Four of these gears share the torque between sun and ring in a robot joint, so 2,000 are needed a year. The sun has 18 teeth of module 0.6, 20°, shifted by +0.3, and the ring has 90; the planet's centre runs 16.2 from the sun's. Neighbouring planets are 22.9 apart, centre to centre. A drawn-cup needle bearing, 10 outside and 9 wide, is pressed into the bore. Between the steel thrust washers at both faces there is 10.0 of room. Each mesh carries 386 N at peak, in both directions, and the gear turns at 475 rpm on its pin in grease.

The centre distance of 16.2 and module 0.6 call for 36 teeth. To match the sun's shift they are shifted by -0.3, which also brings the tips down to 22.44 and leaves 0.47 between neighbours.

Bending at the root is roughly 386 / (9.7 × 0.6 × 0.33) = 200 MPa, reversing as the tooth meets sun and ring. That calls for case-hardened 16MnCr5. A tooth is only 0.78 thick at the pitch circle, so the case is held to 0.12 a side and over half the thickness stays tough.

The blank is turned, hobbed and hardened. Then the bore is ground to 9.99 for the needle cup, and both faces to a width of 9.7, which gives 0.3 of end play. The flanks stay as hobbed. The teeth are thinned by 0.03 for backlash. Between bore and tooth roots there is 4.9 of steel, so the pressed cup has a stiff seat.

CAD program (CadQuery, mm):

```python
"""Planet."""

import math
import cadquery as cq

EDGE = 0.3
BEARING_PRESS = 0.01
MODULE, PRESSURE_ANGLE, SHIFT, BACKLASH = 0.6, 20, 0.3, 0.03
PLANET_TEETH = 36
PLANET_TIP_R = MODULE * (PLANET_TEETH / 2 + 1 - SHIFT)
TOOTH_DEPTH = 2.25 * MODULE
PLANET_W = 9.7
NEEDLE_OD = 10


def polar(radius, angle):
    return radius * math.cos(math.radians(angle)), radius * math.sin(math.radians(angle))


def flank(teeth, shift, thinning, inner_r, outer_r):
    """One involute flank from inner_r to outer_r, as (radius, angle from the tooth's middle)."""
    alpha, pitch_r = math.radians(PRESSURE_ANGLE), MODULE * teeth / 2
    base_r = pitch_r * math.cos(alpha)
    thick = MODULE * (math.pi / 2 + 2 * shift * math.tan(alpha)) - thinning
    at_base, first = thick / 2 / pitch_r + math.tan(alpha) - alpha, max(base_r, inner_r)
    radii = [first + (outer_r - first) * (k / 4) ** 1.3 for k in range(5)]
    return [(r, math.degrees(at_base - math.tan(math.acos(base_r / r)) + math.acos(base_r / r))) for r in radii]


def gear_outline(sketch, teeth, shift, thinning, outer_r):
    # The hob leaves a small radius at the roots
    inner_r, step = outer_r - TOOTH_DEPTH, 360 / teeth
    side = flank(teeth, shift, thinning, inner_r, outer_r)
    (foot_r, foot), (mid_r, mid), (_, tip) = side[::2]
    sketch = sketch.moveTo(*polar(inner_r, -foot))
    for k in range(teeth):
        a = k * step
        if foot_r > inner_r:
            sketch = sketch.lineTo(*polar(foot_r, a - foot))
        sketch = (
            sketch.threePointArc(polar(mid_r, a - mid), polar(outer_r, a - tip))
            .threePointArc(polar(outer_r, a), polar(outer_r, a + tip))
            .threePointArc(polar(mid_r, a + mid), polar(foot_r, a + foot))
        )
        if foot_r > inner_r:
            sketch = sketch.lineTo(*polar(inner_r, a + foot))
        sketch = sketch.threePointArc(polar(inner_r, a + step / 2), polar(inner_r, a + step - foot))
    return sketch.close()


blank = (
    cq.Workplane("XY")
    .circle(PLANET_TIP_R)
    .circle((NEEDLE_OD - BEARING_PRESS) / 2)
    .extrude(PLANET_W)
    .faces("|Z")
    .edges()
    .chamfer(EDGE)
)

tooth_gaps = gear_outline(
    cq.Workplane("XY").circle(PLANET_TIP_R + MODULE), PLANET_TEETH, -SHIFT, BACKLASH, PLANET_TIP_R
).extrude(PLANET_W)

result = blank.cut(tooth_gaps)
```
